At the rear end of a long hollow drive shaft in a robot's forearm, this end piece carries a bearing and a belt pulley and passes 7 N m at up to 2,900 rpm. Measured back from the end of the steel tube, which has a 25.20 mm bore 41 mm deep and is 29.96 mm outside, a bearing of 25 x 37 x 7 mm starts at 35 mm, a pulley of 25 mm bore with a keyway for a 5 x 3 key spans 45 to 59 mm, and a bearing of 10 x 19 x 5 mm for an inner shaft sits inside from 55 to 60 mm. A bearing of 30 mm bore must slide over the part, and bearings 15 mm outside must pass through it. Make 400 a year.

Everything here is round about one axis, so the part is turned. S355 welds well to the steel tube.

- A spigot of 25.18 x 40 mm centres the part in the tube.
- The collar behind it is 29.5 mm across: large enough to stop the 25 mm bearing, small enough for the 30 mm bearing to slide over.
- From 35 to 60 mm runs one 25.01 mm seat for both bearing and pulley.
- The 15.5 mm bore lets the 15 mm bearings through, and opens to 19.02 mm in the last 5 mm.

A full-depth keyway would cut too far into this hollow end. The low 5 x 3 key needs only 1.8 mm, which leaves 1.2 mm over the inner bearing's seat. Both bearing seats are ground after welding, so they run true to the tube.

The part in CadQuery (millimetres):

```python
"""Rear stub. x runs back along the shaft from the wrist centre, so the tube's end lies at x = 1080."""

import cadquery as cq


def shaft_seat(bearing):
    """m5, ground, for a ball bearing (bore, outside, width), which is warmed to go on."""
    return bearing[0] + (0.02 if bearing[0] > 30 else 0.01)


def housing_seat(bearing):
    """H7: the outer ring is bonded in, not pressed."""
    return bearing[1] + 0.02


FOREARM = 980               # from the wrist centre, where x is 0, back to the elbow's axis
CASE_BACK = 135
CHAMFER = 0.5

KEYS = {25: (5, 1.2)}       # DIN 6885: width, height above the shaft; the hollow 25 takes the low form
REAR_BEARING = (25, 37, 7)
SHAFT_BEARING = (10, 19, 5)
BEND_PULLEY_X = 145
NARROW_PULLEY = 14
TUBE_BACK = FOREARM + 100
SPIGOT_D = 25.18
SPIGOT_L = 40
COLLAR_D = 29.5
STUB_BORE = 15.5
KEY_H, KEY_L = 3, {25: 12}


def key_floor(d):
    return d / 2 + KEYS[d][1] - KEY_H


start, end = TUBE_BACK - SPIGOT_L, FOREARM + 160
collar_back = FOREARM + CASE_BACK
seat_floor = FOREARM + 155
spigot_r, collar_r, bore_r = SPIGOT_D / 2, COLLAR_D / 2, STUB_BORE / 2
journal_r, seat_r = shaft_seat(REAR_BEARING) / 2, housing_seat(SHAFT_BEARING) / 2

# (level, radius) points along the steps, with a chamfer on each edge that stands out
outside = [
    (start, spigot_r - CHAMFER),
    (start + CHAMFER, spigot_r),
    (TUBE_BACK, spigot_r),
    (TUBE_BACK, collar_r - CHAMFER),
    (TUBE_BACK + CHAMFER, collar_r),
    (collar_back - CHAMFER, collar_r),
    (collar_back, collar_r - CHAMFER),
    (collar_back, journal_r),
    (end - CHAMFER, journal_r),
    (end, journal_r - CHAMFER),
]
inside = [
    (start, bore_r + CHAMFER),
    (start + CHAMFER, bore_r),
    (seat_floor - CHAMFER, bore_r),
    (seat_floor, bore_r + CHAMFER),
    (seat_floor, seat_r),
    (end - CHAMFER, seat_r),
    (end, seat_r + CHAMFER),
]
stub = (
    cq.Workplane("XY")
    .polyline(outside + inside[::-1])
    .close()
    .revolve(360, (0, 0, 0), (1, 0, 0))
)

# keyway for the pulley's hub
keyway = (
    cq.Workplane("XY", origin=(FOREARM + BEND_PULLEY_X + NARROW_PULLEY / 2, 0, key_floor(25)))
    .slot2D(KEY_L[25], KEYS[25][0])
    .extrude(KEY_H)
)

result = stub.cut(keyway)
```
